In a three-dial code lock, one sleeve inside each dial decides whether a sliding rod may pass. Angles run anticlockwise, looking along the rod toward the knob; 270 degrees points to the lock's floor. The datum is the dial's knob-side face.

- Rod: 4.8 mm, with ribs at 0 and 90 degrees, 2.6 mm wide, 3.65 mm in radius and 4 mm long, ending 0.3 mm before the datum. It advances 1.9 mm, only at the right digit.
- Dial: 9.9 mm bore, ten slots 1.4 mm wide, 1.4 mm deep, to 5.8 mm radius. At every digit one of them stands at 90 degrees.
- Sleeves touch end to end at 7.3 mm pitch. Each houses the next one's ribs; the last takes a 7.3 mm hub.
- To change the code, the sleeve shifts 2.3 mm toward the knob, out of its dial, in a trough 10.1 mm wide with its floor 5.2 mm from the axis.

A forced knob puts 420 N on one sleeve. 300,000 a year.

A toothed, stepped tube this small is a zinc die casting, parted at its toothed end and tumbled.

It is 9.7 mm across and 7.3 mm long, so the sleeves stack at the given pitch. The first 2.6 mm is a collar, bored 5.0 mm for the rod. Two gates, 3.1 mm wide, pass the ribs with 0.25 mm on each side; at any other digit the ribs butt against the collar. Behind it the bore opens to 7.7 mm, for the next ribs or the hub.

Three teeth, 1.2 mm wide and long, key the sleeve to its dial. They stand at 90, 234 and 306 degrees, all on the dial's 36 degree steps. In the attitude of the right code they stay within 3.8 mm on either side, so they clear the trough when shifted. Their ends are chamfered by 0.5 mm to find the slots again.

The thinnest wall, at the open end, is about 0.6 mm: 17 mm² in all, or 25 MPa at 420 N.

The model, in FreeCAD:

```python
"""Sleeve."""

import math

import FreeCAD as App
import Part
from FreeCAD import Vector

SMALL_DRAFT = 1.3
RUN = 0.15
DIAL_PITCH = 7.3
SLEEVE_D, SLEEVE_BORE, COLLAR_L, GATE_PLAY = 9.7, 7.6, 2.6, 0.25
TOOTH_R, TOOTH_W, TOOTH_L, TEETH = 5.5, 1.2, 1.2, (90, 234, 306)  # pushed out of the dial, the teeth clear the trough
TOOTH_LEAD = 0.5  # nearly pointed, the teeth find their slots from anywhere in the gates' play
ROD_D = 4.8
RIB_R = 3.65
RIB_W = 2.6
RIBS = (0, 90)


def ribs(radius, width, length):
    """The rod's ribs, or the gates that pass them."""
    rib = Part.makeBox(SLEEVE_D, width, length, Vector(0, -width / 2, 0))
    first, *others = [rib.rotated(Vector(0, 0, 0), Vector(0, 0, 1), angle) for angle in RIBS]
    return first.multiFuse(others).common(Part.makeCylinder(radius, length))


gates = ribs(RIB_R + RUN, RIB_W + 2 * GATE_PLAY, COLLAR_L)

tooth = Part.makeBox(TOOTH_R, TOOTH_W, TOOTH_L, Vector(0, -TOOTH_W / 2, 0))
top_edges = [edge for edge in tooth.Edges if edge.BoundBox.ZMin > TOOTH_L - 0.01]
tooth = tooth.makeChamfer(TOOTH_LEAD, top_edges)  # leads the teeth back into the dial

sleeve = Part.makeCone(
    SLEEVE_D / 2,
    SLEEVE_D / 2 - DIAL_PITCH * math.tan(math.radians(SMALL_DRAFT)),
    DIAL_PITCH,
)
sleeve = sleeve.multiFuse([tooth.rotated(Vector(0, 0, 0), Vector(0, 0, 1), angle) for angle in TEETH])

# collar
collar = Part.makeCylinder(ROD_D / 2 + 0.1, COLLAR_L).fuse(gates)
sleeve = sleeve.cut(collar)

# room for the next sleeve's ribs, or for the slider's hub
room_r = SLEEVE_BORE / 2 + 0.05
room_l = DIAL_PITCH - COLLAR_L
room = Part.makeCone(
    room_r,
    room_r + room_l * math.tan(math.radians(2 * SMALL_DRAFT)),
    room_l,
    Vector(0, 0, COLLAR_L),
)
sleeve = sleeve.cut(room)

result = sleeve.removeSplitter()
Part.show(result)
```
